Please draw the lid that closes the underside of a small servo. Datum: centre of the base, z up, lead at +y.

It meets the case, which draft makes 20.2x40.2 mm there with corner radius 1.6, at z=3, with a 33x0.6 sealing ring in the joint. The case walls are 1.2 thick there. Two case ledges, 1.2 wide, stand at y=11.9 outside x=±6.7 and come down to the joint. A rubber lead grommet, 0.15 oversize all round, fills a notch in the +y wall, 6.4 wide and open to the joint.

Four 2 mm screws at (±7.3, ±17.3) enter from below; heads are 3.8x1.66 and must not stand proud. Each has a 1.8x0.5 ring under the head. A circuit board, 15.6x35.6x0.8 with its corners cut back to a radius of 3.05 round the screws, has its underside at z=2.2, and two motor tabs reach down to z=1.7 at x=±5, y=-10.1. A foam pad 13x4.5x1.5 presses the board up at y=-6.5. Expect oily exhaust. Quantity is 20,000 a year.

The lid has to seal and clamp within 3 mm of height. I mould it in PA6-GF30 as a tray with a 1.0 mm floor, which leaves 0.7 mm under the motor tabs.

The sealing groove runs round the outside of the screws, 0.75 wide and 0.45 deep. The faces close hard, so the depth alone sets the cord's squeeze at 0.15 mm. Only under the grommet does the cord meet rubber instead, which is oversize and so presses on it. Because the screws lie inside that line, each needs its own seal: a 3.2 mm seat, 0.4 deep, under a head recess 1.7 deep. The 0.5 ring is squeezed there while the head bears on the plastic round it.

A lip 0.8 mm high locates the lid inside the case walls, with about 0.1 mm of play on each side. It is left out at the lead's end for the grommet. Gaps of 2.2 mm take the two ledges, which are off centre, so the lid fits only one way round. A shallow raised seat shows where the foam goes.

The model, in CadQuery:

```python
"""Bottom cover."""

import cadquery as cq

WIDTH = 20.0
LENGTH = 40.0
CORNER_R, WALL = 1.5, 1.2
DRAFT = 1.0
LOWER_SEAM = 3.0
BASE_CHAMFER, FLOOR_T = 1.2, 1.0
ROOT_R = 0.5
LEAD_IN = 0.3
SCREW_X, SCREW_Y = 7.3, 17.3
SCREW_HOLE_D = 2.1
HEAD_RECESS_D, HEAD_SEAT_Z = 4.1, 1.7
RING_SEAT_D = 3.2
RING_SEAT_DEPTH = 0.4
COVER_BOSS_R = 2.85
LIP_INSET = 1.2
LIP_T = 0.85
LIP_H = 0.8
GROOVE_W = 0.75
GROOVE_DEPTH = 0.45
LEDGE_Y = 11.9
COVER_KEY_W = 2.2  # gaps in the cover's lip take the ledges, so it fits one way only
FOAM_W = 13.0
FOAM_L = 4.5
FOAM_R = 1.5
FOAM_Y = -6.5
FOAM_SEAT_H = 0.15


def level(z):
    return cq.Workplane("XY", origin=(0, 0, z))


def rounded_rect(width, length, radius):
    return cq.Sketch().rect(width, length).vertices().fillet(radius)


def ring_plan(outward=0.0):
    """The inner wall of a seal groove, or a line so far outside it; its corners run round the screws."""
    radius = WIDTH / 2 - LIP_INSET - SCREW_X + outward
    return rounded_rect(2 * (SCREW_X + radius), 2 * (SCREW_Y + radius), radius)


def lip(z, boss_r):
    """The locating lip: straight lengths inside the walls, between the corner bosses, each with a lead-in. It leaves out the lead's end and the keys."""
    side_x = WIDTH / 2 - LIP_INSET - LIP_T / 2
    end_y = LENGTH / 2 - LIP_INSET - LIP_T / 2
    plan = (
        cq.Sketch()
        .push([(-side_x, 0), (side_x, 0)])
        .rect(LIP_T, 2 * (SCREW_Y - boss_r - 0.2))
        .reset()
        .push([(0, -end_y)])
        .rect(2 * (SCREW_X - boss_r - 0.2), LIP_T)
        .reset()
        .push([(0, LEDGE_Y)])
        .rect(WIDTH, COVER_KEY_W, mode="s")
        .reset()
    )
    return (
        level(z)
        .placeSketch(plan)
        .extrude(LIP_H, taper=DRAFT)
        .edges(">Z")
        .filter(
            lambda e: min(WIDTH / 2 - abs(e.Center().x), LENGTH / 2 - abs(e.Center().y))
            < LIP_INSET + 0.1
        )
        .chamfer(LEAD_IN)
    )


cover = (
    level(LOWER_SEAM)
    .placeSketch(rounded_rect(WIDTH, LENGTH, CORNER_R))
    .extrude(-LOWER_SEAM, taper=DRAFT)
    .faces("<Z")
    .edges()
    .chamfer(BASE_CHAMFER)
)

# Locating lip, tray, the foam's seat and seal groove
cover = cover.union(lip(LOWER_SEAM, COVER_BOSS_R))

tray_inset = LIP_INSET + LIP_T
boss_size = 2 * (COVER_BOSS_R + WALL)
bosses = (
    level(LOWER_SEAM)
    .rarray(2 * (SCREW_X + WALL), 2 * (SCREW_Y + WALL), 2, 2)
    .placeSketch(rounded_rect(boss_size, boss_size, COVER_BOSS_R))
    .extrude(FLOOR_T - LOWER_SEAM, taper=-DRAFT)
)
tray = (
    level(LOWER_SEAM)
    .rect(WIDTH - 2 * tray_inset, LENGTH - 2 * tray_inset)
    .extrude(FLOOR_T - LOWER_SEAM, taper=DRAFT)
    .cut(bosses)
)
cover = (
    cover.cut(tray)
    .faces(cq.selectors.NearestToPointSelector((0, 0, FLOOR_T)))
    .edges()
    .fillet(ROOT_R)
)

foam_seat = (
    level(FLOOR_T)
    .center(0, FOAM_Y)
    .placeSketch(rounded_rect(FOAM_W + 0.4, FOAM_L + 0.4, FOAM_R))
    .extrude(FOAM_SEAT_H)
)
cover = cover.union(foam_seat)

groove = (
    level(LOWER_SEAM)
    .placeSketch(ring_plan(GROOVE_W))
    .extrude(-GROOVE_DEPTH)
    .cut(level(LOWER_SEAM).placeSketch(ring_plan()).extrude(-GROOVE_DEPTH))
)
cover = cover.cut(groove)

# Screw recesses with seats for their rings
recess = (
    cq.Workplane("XZ")
    .polyline(
        [
            (0, 0),
            (HEAD_RECESS_D / 2 + 0.03, 0),
            (HEAD_RECESS_D / 2, HEAD_SEAT_Z),
            (RING_SEAT_D / 2, HEAD_SEAT_Z),
            (RING_SEAT_D / 2, HEAD_SEAT_Z + RING_SEAT_DEPTH),
            (SCREW_HOLE_D / 2, HEAD_SEAT_Z + RING_SEAT_DEPTH),
            (SCREW_HOLE_D / 2, LOWER_SEAM),
            (0, LOWER_SEAM),
        ]
    )
    .close()
    .revolve(360, (0, 0, 0), (0, 1, 0))
)
recesses = (
    cq.Workplane("XY")
    .rarray(2 * SCREW_X, 2 * SCREW_Y, 2, 2)
    .eachpoint(lambda loc: recess.val().moved(loc))
)
cover = cover.cut(recesses)

result = cover
```
